- Holds two battery packs in a well on top of a drone's plastic spray tank. They are changed after every flight, by hand.
- Packs: side by side, together 114 mm wide, 190 mm long and 76 mm high, 4 kg. Datum: the centre of their footprint.
- They come in from the rear, with at least 35 mm free above them.
- Strap: 48 mm wide, 1.5 mm thick, round both packs and under them; its middle is 4 mm behind the datum.
- Tank: four M4 inserts at x = ±68, y = ±86, in a moulded floor that shrinks unevenly. Spacers lift the piece 3 mm. The floor is 165 mm wide, and its front wall is 123 mm ahead of the datum.
- Load: three times the packs' weight, 118 N, down, forward or back.
- Spray drips; every gram counts.
- 300 a year.

The strap can hold the packs down, but not reliably fore and aft, so the tray gets a lip at each end. I cut it from 1.2 mm 5052-H32, which bends well, and fold up both lips in two bends. At 300 a year it needs no tool.

The lips are 192 mm apart inside, 2 mm more than the packs. They stand 12 mm high overall, so a pack lifts over the rear one within the free height. Should 118 N push at 10 mm up, the lip sees 1,180 / (114 × 1.2² / 6) = 43 N/mm², far below yield.

Two slots, 53 x 5 mm, take the strap down beside the packs.

The screw holes are 5.5 mm for M4, which allows 0.75 mm of error in the moulded inserts. The tray is 152 mm wide, just enough to reach them. Six openings in the floor save about 35 g.

The model, in CadQuery:

```python
"""Battery tray. Its lips stop the packs fore and aft; the strap holds them down between the lips."""

import cadquery as cq

TRAY_SCREW_HOLE = 5.5
PACK = (57, 190, 76)
PACK_Y = -4
TRAY_W = 152
TRAY_T = 1.2
TRAY_BEND_R = 1.5
TRAY_LIP = 12
TRAY_CORNER_R = 4
TRAY_SCREW = (68, 86)
TRAY_L = PACK[1] + 2  # between the lips
STRAP_W = 48


def corners(x, y):
    return [(x, y), (-x, y), (-x, -y), (x, -y)]


def trough(length, height, bend_r):
    return (
        cq.Workplane("XY")
        .box(TRAY_W, length, height, centered=(True, True, False))
        .edges("|X and <Z")
        .fillet(bend_r)
    )


def windows(width, length, points):
    return (
        cq.Workplane("XY")
        .pushPoints(points)
        .rect(width, length)
        .extrude(TRAY_T)
        .edges("|Z")
        .fillet(6)
    )


tray = (
    trough(TRAY_L + 2 * TRAY_T, TRAY_LIP, TRAY_BEND_R + TRAY_T)
    .cut(trough(TRAY_L, TRAY_LIP, TRAY_BEND_R).translate((0, 0, TRAY_T)))
    .edges("|Y and >Z")
    .fillet(TRAY_CORNER_R)
)

tray_openings = (
    cq.Workplane("XY")
    .pushPoints(corners(*TRAY_SCREW))
    .circle(TRAY_SCREW_HOLE / 2)
    .pushPoints([(s * (PACK[0] + 1.5), -PACK_Y) for s in (1, -1)])
    .slot2D(STRAP_W + 5, 5, 90)
    .extrude(TRAY_T)
)

result = (
    tray.cut(tray_openings)
    .cut(windows(42, 52, corners(PACK[0] / 2 - 1, 57)))
    .cut(windows(30, 42, [(s * (PACK[0] / 2 - 1), 0) for s in (1, -1)]))
)
```
